Design the tube of a double-acting hydraulic cylinder, 63 mm bore, 400 mm stroke. Heights are from its lower end face.

- Below: the cap's floor meets that face. Its socket is 72 mm wide up to 16 mm, its M75 × 1.5 thread runs from 21 to 36 mm, and its plain mouth, 75.3 mm wide, ends at 50 mm. Its O-ring seals on the tube's outside at 6 to 9.6 mm.
- Above: the gland's flange lands on the upper end face at 544 mm. Its M66 × 1.5 thread runs from 522 to 540 mm, and its O-ring seals in the bore at 486 to 491 mm.
- Rod-side port: 10 mm, at 465 mm, with a welded boss whose spigot is 15.8 mm across and 2.5 mm long. It must line up with the cap's port when the cap is tight.
- A 4 mm dog screw in the cap, at 42 mm opposite the port, and an M6 screw at 532 mm on the port's side stop cap and gland from turning.
- The piston's seal is 64.2 mm across before it is squeezed in.
- Pressure: 160 bar working, up to 350 bar for an instant in a hard stop.
- Brackets are welded to the outside. Twelve a year.

Welding outside will pull the bore, so it must be finished last, and that asks for a tube open at both ends. I turn it from S355 tube, 75 mm outside, which welds well and takes the cap's thread directly on its skin.

The 6 mm wall sees 35 × 63 / 12 = 184 MPa at 350 bar. The weakest ring is the pilot in the cap, turned to 71.96 mm: 35 × 63 / 9 = 245 MPa, against a yield of about 355. The mouth below it is thinner, 2.25 mm at the end face, but it lies below the cap's O-ring, where the oil presses on both sides.

The piston enters from below, so its seal never crosses the port's edge. The mouth there is 65.5 mm, wider than the free seal, and narrows to 63 over 4.5 mm.

A thread stops where it likes, so port and dog hole are drilled only after the tube has been tightened in its own cap. The port has a 16 mm seat, 3 mm deep, to centre the boss for welding.

The part in FreeCAD (millimetres):

```python
"""Barrel. Its lower end face lies at z = 150, so each z is the brief's height plus 150."""

import math
import FreeCAD as App
import Part
from FreeCAD import Vector

M6 = (6, 1, 5)
GLAND_THREAD = (66, 1.5, 64.5)
POINT = 118                                   # drill point
BORE = 63
BARREL_D = 75
HEAD_PORT_Z = 615
PASSAGE = 10
BARREL_Z, BARREL_END = 150, 694
BARREL_PILOT = 72
CAP_THREAD_Z = 171
CAP_THREAD_END = 186
CAP_LOCK_Z = 192
CAP_DOG_HOLE = (4.1, 1.8)
SEAL_RAMP = (65.5, 4.5)
GLAND_THREAD_Z = 672
GLAND_LOCK_Z = 682
BOSS_SPIGOT = 16
BOSS_SINK = 3
X = Vector(1, 0, 0)


def half_section(points):
    """The (radius, z) outline of a round piece."""
    corners = [Vector(r, 0, z) for r, z in points]
    return Part.Face(Part.makePolygon(corners + corners[:1]))


def groove(r, z, size):
    """The four corners of a groove (diameter, width) that starts at z in a face of radius r."""
    return [(r, z), (size[0] / 2, z), (size[0] / 2, z + size[1]), (r, z + size[1])]


def facing(point, way):
    return App.Placement(Vector(point), App.Rotation(Vector(0, 0, 1), way))


def drilling(point, way, steps):
    """What drills take out below a mouth; each drill leaves its point."""
    cone, r = math.tan(math.radians(POINT / 2)), steps[0][0] / 2
    outline = [(0, 1), (r, 1)]
    for (d, depth), (inner, _) in zip(steps, steps[1:] + [(0, 0)]):
        outline += [(d / 2, -depth), (inner / 2, -depth - (d - inner) / 2 / cone)]
    cutter = half_section(outline).revolve(Vector(0, 0, 0), Vector(0, 0, 1), 360)
    return cutter.transformed(facing(point, way).toMatrix())


def closed(profile):
    """Outside and inside both run upward."""
    return profile["outside"] + profile["inside"][::-1]


def drilled(outline, holes):
    piece = half_section(outline).revolve(Vector(0, 0, 0), Vector(0, 0, 1), 360)
    for hole in holes:
        piece = piece.cut(drilling(*hole))
    return piece


CAP_PILOT = BARREL_PILOT / 2
BARREL_RELIEF = (GLAND_THREAD_Z - 4, (GLAND_THREAD[0] + 0.4, 4))
BARREL_THREAD = (CAP_THREAD_Z - 2, CAP_THREAD_END + 3)
BARREL = {"outside": [(CAP_PILOT - 1, BARREL_Z), (CAP_PILOT - 0.02, BARREL_Z + 3), (CAP_PILOT - 0.02, BARREL_THREAD[0]), (BARREL_D / 2, BARREL_THREAD[0] + 1.5),
                      (BARREL_D / 2, BARREL_END)],
          "inside": [(SEAL_RAMP[0] / 2, BARREL_Z), (BORE / 2, BARREL_Z + SEAL_RAMP[1]), (BORE / 2, GLAND_THREAD_Z - 9), (GLAND_THREAD[2] / 2, GLAND_THREAD_Z - 5),
                     *groove(GLAND_THREAD[2] / 2, *BARREL_RELIEF)[:3], (GLAND_THREAD[0] / 2, GLAND_THREAD_Z), (GLAND_THREAD[0] / 2, BARREL_END)]}
BARREL_HOLES = [((BARREL_D / 2, 0, HEAD_PORT_Z), X, [(BOSS_SPIGOT, BOSS_SINK), (PASSAGE, 10)]), ((-BARREL_D / 2, 0, CAP_LOCK_Z), -X, [CAP_DOG_HOLE])]

barrel = drilled(closed(BARREL), BARREL_HOLES)
barrel = barrel.cut(Part.makeCylinder(M6[0] / 2, 8 + 1, Vector(BARREL_D / 2 + 1, 0, GLAND_LOCK_Z), -X))

result = barrel
Part.show(result)
```
